Please fill the gap behind the cover of our underwater vehicle with something that adds a little lift at the stern, 0.4 kg or more in seawater at 300 m.

It stands on the flat top of the main float. Take the float's rear face, whose top edge is rounded to 12 mm, and the centreline as datum. The cover's rear edge is 24 mm ahead of that face, and the piece should shield it from knocks. The side walls are 275 mm from the centreline on each side. The tether drapes over the stern from about 70 mm above the float and will rub there, so nothing may catch it. 40 a year.

A bar of rigid buoyancy foam does both jobs. It is 549 mm long, which leaves 0.5 mm at each side wall, and 22 mm thick, which leaves 2 mm to the cover. With a height of 52 mm it stays 18 mm under the tether.

The volume is about 0.61 litres. At 250 kg/m3 that lifts 0.61 x 0.775 = 0.47 kg.

The bar is routed from both faces. Its corners are rounded to 6 mm and the long edges of both faces to 5 mm, so the tether slides over them. Paint closes the foam's surface.

Glue holds it to the main float. The rounded edges of bar and float leave a flat seat only 5 mm wide, so the glue must also fill the gaps beside it, and the joint needs a test.

CAD program (build123d, mm):

```python
"""Transom."""

from math import acos, sin, tan
from build123d import *

def oblong(x0, x1, y0, y1, r=0):
    return [(x0, y0, r), (x1, y0, r), (x1, y1, r), (x0, y1, r)]


def about(centre, half):
    return (centre - half, centre + half)


TUBE_T = 25
HALF_WIDTH = 300
INNER = HALF_WIDTH - TUBE_T  # from the centreline to a side wall
BLOCK_EDGE = 5
FLOAT_TOP = 686
FLOAT_PLAY = 0.5
TRANSOM_T, TRANSOM_TOP = 22, 738


def outline(corners, lift=lambda x, y: 0):
    """A closed wire through (x, y, corner radius)."""
    points, bends = [Vector(*c[:2]) for c in corners], []
    for k, p in enumerate(points):
        r = corners[k][2] if len(corners[k]) > 2 else 0
        a, b = (points[k - 1] - p).normalized(), (points[(k + 1) % len(points)] - p).normalized()
        half = acos(max(-1, min(1, a.dot(b)))) / 2
        bend = [p + a * (r / tan(half)), p + (a + b).normalized() * (r / sin(half) - r), p + b * (r / tan(half))] if r else [p]
        bends.append([Vector(q.X, q.Y, lift(q.X, q.Y)) for q in bend])
    edges = []
    for bend, following in zip(bends, bends[1:] + bends[:1]):
        if len(bend) > 1:
            edges.append(Edge.make_three_point_arc(*bend))
        if (following[0] - bend[-1]).length > 1e-6:
            edges.append(Edge.make_line(bend[-1], following[0]))
    return Wire(edges)


def sketch(corners, plane=Plane.XY):
    return plane * Face(outline(corners))


def slab(corners, start, end, plane=Plane.XY, mode=Mode.ADD):
    """Extrudes an outline from one height over its plane to another."""
    return extrude(sketch(corners, plane.offset(start)), amount=end - start, dir=plane.z_dir, mode=mode)


def flat_edges(part, axis):
    """The edges of the two outermost faces across an axis."""
    faces = part.faces().filter_by(axis).sort_by(axis)
    return faces[0].edges() + faces[-1].edges()


TRANSOM = oblong(*about(0, INNER - FLOAT_PLAY), 0, TRANSOM_TOP - FLOAT_TOP, 6)

with BuildPart() as transom:
    slab(TRANSOM, 0, TRANSOM_T, Plane.XZ)
    fillet(flat_edges(transom, Axis.Y), BLOCK_EDGE)

result = transom.part
```
